Two light beams check whether cassettes stand on a vehicle's deck. A holder on each side carries two sender or receiver modules, facing its partner. In mm, from the deck's surface and the vehicle's centre line.
- Modules: 23.9 x 9.9 mm with corners of 3.2 radius, and 12 deep, centred 37 up and 38 either side of the holder's middle, front faces 204 from the centre line.
- Fixing: two M5 screws from below, 210 from the centre line and 13 either side of the middle, reaching 10 above the deck.
- Leads: 3 mm thick, from the middle of each module's underside, through the deck at 210 and 38 either side.
- The deck bends down from 226 outward.
- A cassette plate ends at 186.
- Load: a knock of 100 N at the top.
- No loose leads on the deck, which is wiped daily.
- 120 a year.

The two bars must point at each other over 408 mm, so I want one stiff piece with pockets and screw seats cut to each other. It is milled from a 6061 block on three sides.

The head is 126 mm long and 24 mm deep. Its pockets fit the modules with 0.05 mm of play a side, which aims them without adjustment. The foot is only 14 mm deep and ends at 218, so it stands wholly on the flat of the deck, and the head overhangs outward.

Each lead drops through a 5 mm bore from its pocket straight into the deck and never shows. The bore alone wouldn't let a module in with its lead on: a pocket leaves at most 0.1 mm under its module, and 3.5 mm of solid metal between the front face and the bore would stop the 3 mm lead. So each bore has a slot to the front face, 4 mm wide and reaching 15 mm down from the pocket's floor, which is filled with silicone once the module is in. The M5 threads are 15 mm deep.

A knock of 100 N, 45 mm up, tips the bar about the foot's near edge, 6 mm from the screws. That pulls each screw with 4,500 / 6 / 2 = 375 N, which an M5 holds easily.

CAD program (OpenSCAD, mm):

```openscad
// Sensor bar. x runs from the vehicle's centre line and y from the bar's middle; the deck's surface lies at z = 872 (TOP_Z).

$fn = 96;
eps = 0.01;

TOP_Z = 872;
SENSOR_X = [204, 228];
SENSOR_Z = [893, 917];
SENSOR_SEAM = 901;
SENSOR_PITCH = 38;
SENSOR_BOLT = [210, 13];
PITCH = 0.8;      // M5
TAP_DRILL = 4.2;  // M5

SENSOR_MID = SENSOR_Z[1] - 8;
LEAD_SLOT = [4, 15];  // width, and reach below the pocket's floor; lets a module in with its lead on, and is then filled with silicone

holes = true;

module oblong(u0, u1, v0, v1, r = 0) {
    if (r > 0)
        hull()
            for (u = [u0 + r, u1 - r], v = [v0 + r, v1 - r])
                translate([u, v]) circle(r);
    else
        translate([u0, v0]) square([u1 - u0, v1 - v0]);
}

module block(x0, x1, y0, y1, z0, z1, r = 0) {
    translate([0, 0, z0])
        linear_extrude(z1 - z0)
            oblong(x0, x1, y0, y1, r);
}

// Extrudes a (y, z) profile along X.
module prism_x(start, end) {
    translate([start, 0, 0])
        rotate([90, 0, 90])
            linear_extrude(end - start)
                children();
}

// A blind tapped hole, upwards from the origin, with a drill point of 118 degrees.
module tapped(m, depth) {
    d = TAP_DRILL;
    drilled = depth + 3 * PITCH;
    rotate_extrude()
        polygon([
            [0, -0.5], [m / 2, -0.5], [m / 2, depth],
            [d / 2, depth], [d / 2, drilled],
            [0, drilled + d / 2 / tan(59)]
        ]);
}

module plain(d, depth) {
    translate([0, 0, -0.5]) cylinder(d = d, h = depth + 0.5);
}

module sensor_bar_holes() {
    for (s = [-1, 1]) {
        translate([SENSOR_BOLT[0], s * SENSOR_BOLT[1], TOP_Z])
            tapped(5, 15);
        translate([SENSOR_BOLT[0], s * SENSOR_PITCH, TOP_Z])
            plain(5, SENSOR_MID - TOP_Z - 4);
    }
}

difference() {
    union() {
        block(SENSOR_X[0], SENSOR_X[1], -63, 63, SENSOR_SEAM, SENSOR_Z[1], 4);
        block(SENSOR_X[0], SENSOR_X[1] - 0.6, -62.4, 62.4, SENSOR_Z[0], SENSOR_SEAM, 4);
        block(SENSOR_X[0], SENSOR_X[0] + 14, -46, 46, TOP_Z, SENSOR_Z[0]);
    }
    for (s = [-1, 1]) {
        prism_x(SENSOR_X[0] - eps, SENSOR_X[0] + 12)
            oblong(s * SENSOR_PITCH - 12, s * SENSOR_PITCH + 12,
                   SENSOR_MID - 5, SENSOR_MID + 5, 3.2);
        prism_x(SENSOR_X[0] - eps, SENSOR_BOLT[0])
            oblong(s * SENSOR_PITCH - LEAD_SLOT[0] / 2, s * SENSOR_PITCH + LEAD_SLOT[0] / 2,
                   SENSOR_MID - 5 - LEAD_SLOT[1], SENSOR_MID, LEAD_SLOT[0] / 2);
    }
    if (holes)
        sensor_bar_holes();
}
```
